The taping head's height is set by a vertical M6 screw that turns but must not rise or fall. Please design the bar that holds it on the fixed plate.

Datum: the plate's front face is z = 0, the screw's centreline x = 0, and the bar's underside y = 0. The plate has M4 threads at x = ±30, y = 6. The screw's axis stands at z = 6.5. Washers 12 mm across bear on the bar from above and below.

Two slide blocks, each 27 mm wide and centred on x = ±27, reach from z = 3 to 13. They rise from below and must be stopped at y = 0. A moving plate passes in front, its back at z = 13.

Thrust is up to 70 N upward while pressing and about 40 N downward at rest. Dusty indoor use; 100 a year.

One bar does two jobs here: it takes the screw's thrust both ways and stops both slide blocks. It is milled from 6061-T6 bar, 84 x 12 x 12.5 mm, and anodised.

The blocks' outer edges lie at x = ±40.5, so a length of 84 mm covers them fully. A depth of 12.5 mm supports the whole 12 mm washer and still leaves 0.5 mm to the moving plate. The M4 heads are sunk 4.5 mm for the same reason.

The screw runs in a reamed 6.1 mm hole with a lead-in at the top. At that hole 6.4 mm of the depth remains. With 70 N midway between screws 60 mm apart, the stress is 1,050 / 154 = 7 N/mm², so strength doesn't set the size; the washers and blocks do.

CAD program (CadQuery, mm):

```python
"""Thrust bar. Here y = 0 is the middle of its height, 6 mm above the underside that the brief measures from."""

import cadquery as cq


def row(count, pitch, middle=0):
    return [middle + (k - (count - 1) / 2) * pitch for k in range(count)]


CLEARANCE = {3: 3.4, 4: 4.5, 5: 5.5, 6: 6.6, 8: 8.2, 10: 10.5}
COUNTERBORE = {3: 6.2, 4: 7.6, 5: 9.2, 6: 11}
LEAD_IN = 0.5
FRONT_T = 10
CAP_L = 84
CAP_H = 12
CAP_T = 12.5
CAP_HOLES = row(2, 60)
LEAD_D = 6
LEAD_Z = 16.5

SINK = {3: 4, 4: 4.5, 5: 5.5, 6: 6.5}  # usual depth of a counterbore

bar = (
    cq.Workplane("XY")
    .box(CAP_L, CAP_H, CAP_T, centered=(True, True, False))
    .faces(">Z")
    .workplane(origin=(0, 0, CAP_T))
    .pushPoints([(x, 0) for x in CAP_HOLES])
    .cboreHole(CLEARANCE[4], COUNTERBORE[4], SINK[4])
    .faces(">Y")
    .workplane(origin=(0, CAP_H / 2, LEAD_Z - FRONT_T))
    .cskHole(LEAD_D + 0.1, LEAD_D + 0.1 + 2 * LEAD_IN, 90)
)

result = bar
```
